This wall carries two cable drums in an exoskeleton's backpack; ten a year. Datum: the ankle drum's axis on the wall's flat side, x up, y rearward.

- Drum axes at x = 0 and 86. Each runs in two flanged bearings, 28 outside, 7 wide, flange 1.5, held between a shoulder and a clip 18 apart.
- Each line pulls up to 980 N toward -x, 4.8 or 9.2 mm off the flat side. The sheath block that takes the reaction bears on the wall's end at x = -43, with M4 screws at (-36, ±8).
- Posts with 7.5 spigots and M4 screws meet the flat side at (43, 15), (124, -20) and (-21, 38). They resist 39 Nm between this wall and its partner.
- The back plate lies at y = -38, with M3 screws at x = 12, 43 and 124, 2.5 from the flat side.
- Encoder stand-offs, M3, sit 20 above and below each axis.
- Four 3 mm line guards per drum: radius 22.1 (ankle) and 27.1 (knee), at ±24° and ±72°.

The line pull should close inside one piece, so drums and sheath block share a wall milled from 7075 block. Ten a year does not pay for a casting pattern.

The shoulder and clip set the depth: 18 less two flanges is 15 mm. One 27.98 mm bore per axis takes both bearings, in a barrel 34 mm across. Two ribs, 3.5 thick and 15 deep, join the barrels and run on to the block. Between the barrels one drum's 980 N acts 16.7 mm from their middle, so they see 16.4 Nm / 262 mm³ plus 9 MPa direct, about 72 MPa.

Feet, guard ears and outer posts need less depth and stand on a 5 mm web, opened by a window between the barrels. Near the block, where both drums' pulls add, the web helps the ribs. The ankle post stands far out, so its ear is 12 mm wide. Inside corners have a 3.5 mm radius for the cutter. Bearing and post seats are all cut from the flat side in one set-up, which keeps the axes true to the posts.

The part in build123d (millimetres):

```python
"""Bearing wall."""

import math
from collections import namedtuple
from functools import cache
from build123d import *

CLEAR = {3: 3.4, 4: 4.5, 5: 5.5}
LEAD_IN = 0.3
RIM_OVER = 2
ENCODER_HOLES = 40
AXIS_Z = 38
AXIS_PITCH = 86
WALL_T = 5
POST_BOSS_R = 7
STRUT_W = 8
FOOT_PAD = 11
RIB_POST, KNEE_POST, ANKLE_POST = (43, 15), (124, -20), (-21, 38)  # one between the axes and one beyond each, so that the torques do not turn one wall against the other
ANKLE_EAR_W = 12
POST_D, SPIGOT_D, POST_SEAT, WALL_FEET = 10, 7.5, 1.5, (12, 43, 124)
KNEE_DRUM_R = 23
ANKLE_DRUM_R = 18
GUARD_PIN, GUARD_GAP, GUARD_ANGLES, GUARD_EAR = 3, 0.6, (-72, -24, 24, 72), 7  # pins round each rim, nearer than a line is thick
DRUM_OD = 28
WALL_DEEP = 15
BARREL_D, RIB_T, END_RIB_T, WALL_CORNER, TAIL_W, MID_WINDOW_FROM = 34, 3.5, 2, 3.5, 56, 25
READER_BOSS = 7
ANCHOR_X = -48
ANCHOR_LIP = 5
TOP = (Align.CENTER, Align.CENTER, Align.MAX)


def polar(r, angle):
    return Vector(r * math.cos(math.radians(angle)), r * math.sin(math.radians(angle)))


def both(x, y=0):
    return [(x, y), (-x, y)]


class Run(namedtuple("Run", "start heading length turn")):
    """A straight or an arc of a path; turn is in degrees, to the left."""

    def at(self, share, left=0):
        if not self.turn:
            return self.start + polar(share * self.length, self.heading) + polar(left, self.heading + 90)
        radius = self.length / math.radians(self.turn)
        return self.start + polar(radius, self.heading + 90) + polar(radius - left, self.heading - 90 + share * self.turn)


def course(corners):
    """The straights and arcs of a path through corners (x, y, radius)."""
    points, runs = [Vector(*c[:2]) for c in corners], []
    headings = [math.degrees(math.atan2(b.Y - a.Y, b.X - a.X)) for a, b in zip(points, points[1:])]
    here = points[0]
    for point, corner, before, after in zip(points[1:], corners[1:], headings, headings[1:] + headings[-1:]):
        turn, radius = (after - before + 180) % 360 - 180, corner[2] if len(corner) > 2 else 0
        straight = (point - here).length - radius * math.tan(math.radians(abs(turn) / 2))
        if straight > 1e-6:
            runs.append(Run(here, before, straight, 0))
            here = runs[-1].at(1)
        if radius and abs(turn) > 1e-6:
            arc = Run(here, before, radius * math.radians(abs(turn)), turn)
            if straight <= 1e-6 and runs and runs[-1].turn * turn > 0:
                last = runs.pop()
                arc = Run(last.start, last.heading, last.length + arc.length, last.turn + turn)
            runs.append(arc)
            here = arc.at(1)
    return runs


def path(runs, left=0):
    with BuildLine(mode=Mode.PRIVATE) as line:
        for run in runs:
            if run.turn:
                ThreePointArc(run.at(0, left), run.at(0.5, left), run.at(1, left))
            else:
                Line(run.at(0, left), run.at(1, left))
    return line.edges()


def rounded(corners):
    """A closed outline through corners (x, y, radius)."""
    start = (Vector(*corners[0][:2]) + Vector(*corners[-1][:2])) / 2
    with BuildSketch(mode=Mode.PRIVATE) as shape:
        make_face(path(course([(start.X, start.Y), *corners, (start.X, start.Y)])))
    return shape.sketch


def kinks(sketch):
    """The corners of a sketch at which its edges are not tangent."""
    def way(edge, vertex):
        return edge % (0 if (edge @ 0 - Vector(vertex)).length < 1e-4 else 1)

    meeting = [(v, [way(e, v) for e in sketch.edges() if any((Vector(v) - e @ t).length < 1e-4 for t in (0, 1))]) for v in sketch.vertices()]
    return [v for v, ways in meeting if len(ways) == 2 and abs(ways[0].dot(ways[1])) < 0.999]


def seat(d):
    """A reamed or bored hole with its lead-in."""
    return dict(radius=d / 2, counter_sink_radius=d / 2 + LEAD_IN, counter_sink_angle=90)


def level(z, down=False):
    """A frame on the z axis, which looks up or down."""
    return Pos(0, 0, z) * Rot(0, 180 * down, 0)


def at(points, z, down=False):
    return [Pos(*tuple(p)[:2]) * level(z, down) for p in points]


def facing(origin, way):
    return Plane(origin, z_dir=way).location


def rim_radius(pitch_r):
    return pitch_r + RIM_OVER


AXES = [(AXIS_PITCH, 0), (0, 0)]  # knee, ankle
WEB_POSTS = [KNEE_POST, ANKLE_POST]
POSTS = [RIB_POST, *WEB_POSTS]
READER_SCREWS = both(ENCODER_HOLES / 2)
DRUM_RADII = [KNEE_DRUM_R, ANKLE_DRUM_R]
GUARDS = [(axis, Vector(*axis) + polar(rim_radius(r) + GUARD_GAP + GUARD_PIN / 2, angle)) for axis, r in zip(AXES, DRUM_RADII) for angle in GUARD_ANGLES]
GUARD_PINS = [pin for _, pin in GUARDS]
WALL_END = ANCHOR_X + ANCHOR_LIP
ANCHOR_SCREWS = [(WALL_END + 7, side * 8) for side in (-1, 1)]
FOOT_THREAD, SPIGOT_SEAT, GUARD_SEAT = 8.5, POST_SEAT + 0.3, GUARD_PIN - 0.02


def on_axes(points):
    return [Vector(*axis) + Vector(*p) for axis in AXES for p in points]


def wall_feet(top):
    with BuildSketch(mode=Mode.PRIVATE) as feet:
        with Locations([(x, -AXIS_Z) for x in WALL_FEET]):
            Rectangle(FOOT_PAD, AXIS_Z - top, align=(Align.CENTER, Align.MIN))
    return feet.sketch


def struts(end, roots, width=STRUT_W):
    """A bar with round ends from each of the roots to one point."""
    with BuildSketch(mode=Mode.PRIVATE) as bars:
        for root in roots:
            SlotCenterPoint((Vector(*end) + Vector(*root)) / 2, end, width)
    return bars.sketch


FOOT_HOLES = [facing((x, -AXIS_Z, WALL_T / 2), (0, -1, 0)) for x in WALL_FEET]


def closed_corners(sketch):
    """With every inside corner rounded, as a cutter leaves it."""
    with BuildSketch(mode=Mode.PRIVATE) as shape:
        add(sketch)
        offset(amount=WALL_CORNER)
        offset(amount=-WALL_CORNER)
    return shape.sketch


@cache
def rib_outline():
    """The deep part of the bearing wall: two barrels, and two ribs that join them and run on to the sheath block."""
    with BuildSketch(mode=Mode.PRIVATE) as outline:
        with Locations((WALL_END, 0)):
            Rectangle(AXIS_PITCH - WALL_END, BARREL_D, align=(Align.MIN, Align.CENTER))
        with Locations((WALL_END + END_RIB_T, 0)):
            Rectangle(AXIS_PITCH - WALL_END, BARREL_D - 2 * RIB_T, align=(Align.MIN, Align.CENTER), mode=Mode.SUBTRACT)
        with Locations(AXES):
            Circle(BARREL_D / 2)
        with Locations(RIB_POST):
            Circle(POST_D / 2)
        with Locations(on_axes(READER_SCREWS)):
            Circle(READER_BOSS / 2)
    return closed_corners(outline.sketch)


@cache
def web_outline():
    """The thin part: feet, ears for the guard pins and the two outer posts, and the seat of the sheath block."""
    with BuildSketch(mode=Mode.PRIVATE) as outline:
        add(Face(rib_outline().face().outer_wire()))
        with Locations(KNEE_POST):
            Circle(POST_BOSS_R)
        add([struts(KNEE_POST, AXES[:1]), struts(ANKLE_POST, [(ANKLE_POST[0], 0)], ANKLE_EAR_W)])
        add(wall_feet(BARREL_D / 2 - 1))
        add(rounded([(WALL_END, -TAIL_W / 2, 2), (WALL_END + 7, -TAIL_W / 2, 6), (-BARREL_D / 4, -BARREL_D / 2 + 1, 0), (-BARREL_D / 4, BARREL_D / 2 - 1, 0), (WALL_END + 7, TAIL_W / 2, 6), (WALL_END, TAIL_W / 2, 2)]))
        for axis, pin in GUARDS:
            SlotCenterPoint((Vector(*axis) + pin) / 2, pin, GUARD_EAR)
    return closed_corners(outline.sketch)


@cache
def wall_window():
    """Between the barrels, clear of the ankle drum's guard pins."""
    with BuildSketch(mode=Mode.PRIVATE) as window:
        add(Face(rib_outline().face().inner_wires().sort_by(Axis.X)[-1]))
        with Locations((MID_WINDOW_FROM, 0)):
            Rectangle(AXIS_PITCH, BARREL_D, align=(Align.MIN, Align.CENTER), mode=Mode.INTERSECT)
        fillet(kinks(window), WALL_CORNER)
    return window.sketch


DRUM_SEAT = DRUM_OD - 0.02  # N7


@cache
def make_bearing_wall():
    """One piece from the sheath block to both drums' bearings, so that the lines' pull is closed within it."""
    with BuildPart() as wall:
        extrude(web_outline(), amount=WALL_T, dir=(0, 0, 1))
        extrude(rib_outline(), amount=WALL_DEEP, dir=(0, 0, 1))
        extrude(wall_window(), amount=WALL_T, dir=(0, 0, 1), mode=Mode.SUBTRACT)
        with Locations(at(AXES, WALL_DEEP), at(AXES, 0, down=True)):
            CounterSinkHole(**seat(DRUM_SEAT))
        with Locations(at(POSTS, 0, down=True)):
            CounterBoreHole(CLEAR[4] / 2, SPIGOT_D / 2, SPIGOT_SEAT)
        with Locations(FOOT_HOLES):
            Cylinder(3 / 2, FOOT_THREAD, align=TOP, mode=Mode.SUBTRACT)
        with Locations(at(on_axes(READER_SCREWS), WALL_DEEP)):
            Cylinder(3 / 2, FOOT_THREAD, align=TOP, mode=Mode.SUBTRACT)
        with Locations(GUARD_PINS):
            Hole(GUARD_SEAT / 2)
        with Locations(ANCHOR_SCREWS):
            Hole(CLEAR[4] / 2)
    return wall.part


result = make_bearing_wall()
```
